- Someone leaning on a robot's fender must not bend it. Three stays under each fender prevent this.
- The fender is 2 mm aluminium sheet, sloping down outward at 12 degrees. At its outer edge, 437 mm from the vehicle's centreline, it folds into a vertical lip 25 deep with a 2 mm inside radius.
- A stiff box stands on the sheet. Its outer foot is 308 from the centreline at the front stay and 285 at the rear one, and the sheet is supported from there inward.
- Load: 200 N downward, 432 from the centreline.
- The tyre rises to 6 below the lip, so nothing may hang lower than the lip does.
- Hidden from view, in spray.
- 360 a year.

The load acts up to 147 mm outside the box's foot, so it bends the sheet with 200 × 0.147 = 29 N m. Two millimetres of flat sheet can't take that. A rib on edge can.

The stay is a flat blank of 3 mm 5052, laser-cut and welded along its upper edge. It is 21 mm deep, which keeps it just above the lip's lower edge. Counted alone, its section is 3 × 21² / 6 = 220 mm³, so the free edge sees 133 MPa. Unwelded 5052 yields at about 190, but the weld's heat softens so narrow a strip. It therefore needs the sheet above to share the load, and a push test.

It runs about 249 mm along the slope, from well under the box to 1 mm short of the lip. Inboard, where the moment dies out, it tapers to 6 mm. The outer end is cut to stand vertical beside the lip, and a 4 mm chamfer at its top clears the fold.

CAD program (FreeCAD, mm):

```python
"""Fender stay. Its origin is the inner end of its upper edge, 190 from the vehicle's centreline; x runs outward down the slope, y upward and square to the sheet."""

import math
import FreeCAD as App
import Part
from FreeCAD import Vector

SKIN = 2
FENDER_X = 437
FENDER_SLOPE = 12
STAY_X = 190
STAY_H = 21
THIN = 3
CHAMFER = 4


def sin(angle):
    return math.sin(math.radians(angle))


def cos(angle):
    return math.cos(math.radians(angle))


def tan(angle):
    return math.tan(math.radians(angle))


length = (FENDER_X - SKIN - 1 - STAY_X) / cos(FENDER_SLOPE)
points = [
    (0, 0),
    (0, -6),
    (length / 3, -STAY_H),
    (length + STAY_H * tan(FENDER_SLOPE), -STAY_H),
    # chamfered upper outer corner
    (length + CHAMFER * sin(FENDER_SLOPE), -CHAMFER * cos(FENDER_SLOPE)),
    (length - CHAMFER, 0),
]
flat = Part.Face(Part.makePolygon([Vector(x, y, -THIN / 2) for x, y in points + points[:1]]))
stay = flat.extrude(Vector(0, 0, THIN))

result = stay
Part.show(result)
```
